A chain pinion in our pallet shuttle has an outboard bearing in a sliding block. I need the fixed piece that this block is clamped against, 300 a year.

Take the pinion's axis as zero. The floor's top is 60 below it, and a frame web stands 89.8 mm to the right. The block has two M10 threads at 66 right, 22 above and 22 below. For chain tension it moves from 1 mm left to 5 mm right of there, and it must settle in height where the shaft puts it. The chain pulls the block to the left with up to 6 kN, at the bearing's middle, which lies 9 mm out from the clamped face. The chain wraps the pinion to a radius of 38 mm, moves with it, and passes through your plane. The deck is 64 above the axis.

The pull runs level and away from the web, so the lug is a flat plate in the corner of web and floor, welded to both and parallel to the pull. It is laser cut from 10 mm S355.

Its free edge is 49 mm from the axis: the chain reaches 38 + 5 = 43 at full take-up, which leaves 6 mm. Two level slots, 12 wide and 18 long, give the screws their 6 mm of travel. The width leaves an M10 screw 1 mm above and below, so the block finds its own height before it is clamped. The plate is 102 high. Across both slots (102 − 24) × 10 = 780 mm² remains, and 6 kN makes 8 MPa in tension. The pull also bends the plate, as it lies 9 + 5 = 14 mm from the plate's middle: 6,000 × 14 / (78 × 10² / 6) = 65 MPa. Together that is 73 MPa, about a fifth of the 355 MPa at which S355 yields, so 10 mm is strong enough, and it gives a stiff, flat clamping face.

The model, in build123d:

```python
"""Steady lug. Stands in the corner of floor and web, parallel to the chain's pull; the pinion's axis is at x = 0, y = 64, and y = 0 is the floor's underside."""

import math
from collections import namedtuple
from build123d import *

FLOOR_T = 4
PLATE_T = 10
WEB_T = 8
CROSS_XS = (-232, 138)
ChainSize = namedtuple("ChainSize", "name pitch roller pin high waist inside over plate row tooth grams")
B10 = ChainSize("10B", 15.875, 10.16, 5.08, 14.73, 11.7, 9.65, 13.28, 1.6, 16.59, 9, 14.7)
Chain = namedtuple("Chain", "size rows teeth pinion links")
LIFT_CHAIN = Chain(B10, 3, 20, 12, 30)


def pitch_radius(chain, teeth=None):
    return chain.size.pitch / 2 / math.sin(math.pi / (teeth or chain.teeth))


def centres(chain):
    """The distance between two sprockets at which a chain closes without slack."""
    span = chain.links * chain.size.pitch / 2
    for _ in range(20):
        lean = math.asin((pitch_radius(chain) - pitch_radius(chain, chain.pinion)) / span)
        span = (chain.links - chain.teeth * (0.5 + lean / math.pi) - chain.pinion * (0.5 - lean / math.pi)) * chain.size.pitch / 2 / math.cos(lean)
    return span


CRANK_X = 435
CRANK_Z = 64
LIFT_X = centres(LIFT_CHAIN) - CRANK_X
STEADY_SCREWS = (66, 44)
STEADY_LUG_X = 49
STEADY_LUG_TOP = 106
STEADY_SLOT_W = 12
TAKE_UP = 6
LET_OFF = 1
SIDES = (-1, 1)
STEADY_HOLES = [(STEADY_SCREWS[0], s * STEADY_SCREWS[1] / 2) for s in SIDES]
STEADY_SLOTS = [(x + TAKE_UP / 2 - LET_OFF, CRANK_Z + z) for x, z in STEADY_HOLES]

with BuildPart() as lug:
    with BuildSketch():
        with Locations((STEADY_LUG_X, FLOOR_T)):
            Rectangle(CROSS_XS[0] - WEB_T / 2 - LIFT_X - STEADY_LUG_X, STEADY_LUG_TOP - FLOOR_T, align=Align.MIN)
        with Locations(*STEADY_SLOTS):
            SlotCenterToCenter(TAKE_UP, STEADY_SLOT_W, mode=Mode.SUBTRACT)
    extrude(amount=PLATE_T)

result = lug.part
```
